- This piece joins the deck of a kitchen island to the frame under its worktop, at a corner, and ties two aprons together.
- Datum: its axis, on the deck's upper face; x and y point outward.
- Below: a post with eight reeds of 13 mm radius on a 31 mm radius, whose look should carry on upward. An M8 stud rises 68 mm above the deck on the axis. A dowel, 8 mm thick, rises 19 mm at (18, 18).
- Above: the frame's underside at 116 mm. It has a 22 mm hole on the axis for a socket, and screws that come down 32 mm at (22, −22) and (−22, 22).
- Aprons lie towards −x and −y and are lowered in. Their tenons are centred on the axis: 8 mm thick, 18 mm long, 115 mm high, shoulders 38 mm from the axis.
- Load: 300 N upward from the frame when the island is lifted.
- 1200 a year; heated kitchen.

Lifting pulls the frame up and the stud holds the block down, so the block needs solid wood between screws and nut. It is mahogany, 116 mm long, cut from a reeded stick with the post's section and bored from both ends.

A 22 mm bore comes down 61 mm from the top and leaves a 55 mm web for the nut to press on. The stud rises 68 mm, so 13 mm is left for washers and a 6.8 mm nut.

Two reeds are cut back to flats 38 mm from the axis, where the aprons' shoulders meet them. The mortises are 8.2 mm wide and 18.5 mm deep, which gives the tenons a little play for glue. They run the full height, so a straight cut makes them, and 8.5 mm of wood remains between each mortise and the nut's bore.

Two 2.8 mm pilots, 34 mm deep, take the frame's screws. They sit on the diagonal away from the dowel.

CAD program (FreeCAD, mm):

```python
"""Corner block."""

import math

import FreeCAD as App
import Part
from FreeCAD import Vector

APRON_H = 116
SLAB = 22
REEDS = 8
REED_R = 13
REED_AT = 31
VALLEY_R = 2.5  # the cutter's radius stays between the reeds
SHOULDER = 38
TENON_T = 8
MORTISE = 18.5
FIT = 0.2
DOWEL_D = 8
LONG_DOWEL = 60
DOWEL_END = (LONG_DOWEL - SLAB) / 2
LOCATOR = 18
BLOCK_SCREW = 22
WEB = 55
NUT_BORE = 22
BOTH = (1, -1)


def polar(radius, angle):
    return Vector(radius * math.cos(angle), radius * math.sin(angle), 0)


def reeded(height):
    half = math.pi / REEDS
    # neighbouring reeds meet at this distance from the axis
    valley_at = REED_AT * math.cos(half) + math.sqrt(
        REED_R**2 - (REED_AT * math.sin(half)) ** 2
    )
    section = []
    for i in range(REEDS):
        angle = 2 * half * i
        arc = Part.Arc(
            polar(valley_at, angle - half),
            polar(REED_AT + REED_R, angle),
            polar(valley_at, angle + half),
        )
        section.append(arc.toShape())
    column = Part.Face(Part.Wire(section)).extrude(Vector(0, 0, height))
    valleys = [e for e in column.Edges if e.BoundBox.ZLength > height / 2]
    return column.makeFillet(VALLEY_R, valleys)


# nut bore and screw pilots from the top
block = reeded(APRON_H)
block = block.cut(
    Part.makeCylinder(NUT_BORE / 2, APRON_H - WEB, Vector(0, 0, WEB))
)
for i in BOTH:
    pilot = Part.makeCylinder(
        2.8 / 2, 34, Vector(i * BLOCK_SCREW, -i * BLOCK_SCREW, APRON_H - 34)
    )
    block = block.cut(pilot)

# stud and lower dowel from below
stud = Part.makeCylinder(9 / 2, WEB + 1)
dowel = Part.makeCylinder(DOWEL_D / 2, DOWEL_END + 1, Vector(LOCATOR, LOCATOR, 0))
block = block.cut(stud).cut(dowel)

# flats and mortises for the aprons
flat = Part.makeBox(REED_R, 2 * REED_R, APRON_H, Vector(SHOULDER, -REED_R, 0))
mortise = Part.makeBox(
    2 * MORTISE,
    TENON_T + FIT,
    APRON_H,
    Vector(SHOULDER - MORTISE, -(TENON_T + FIT) / 2, 0),
)
shoulder = flat.fuse(mortise).removeSplitter()
for angle in (180, 270):
    block = block.cut(shoulder.rotated(Vector(0, 0, 0), Vector(0, 0, 1), angle))

result = block
Part.show(result)
```
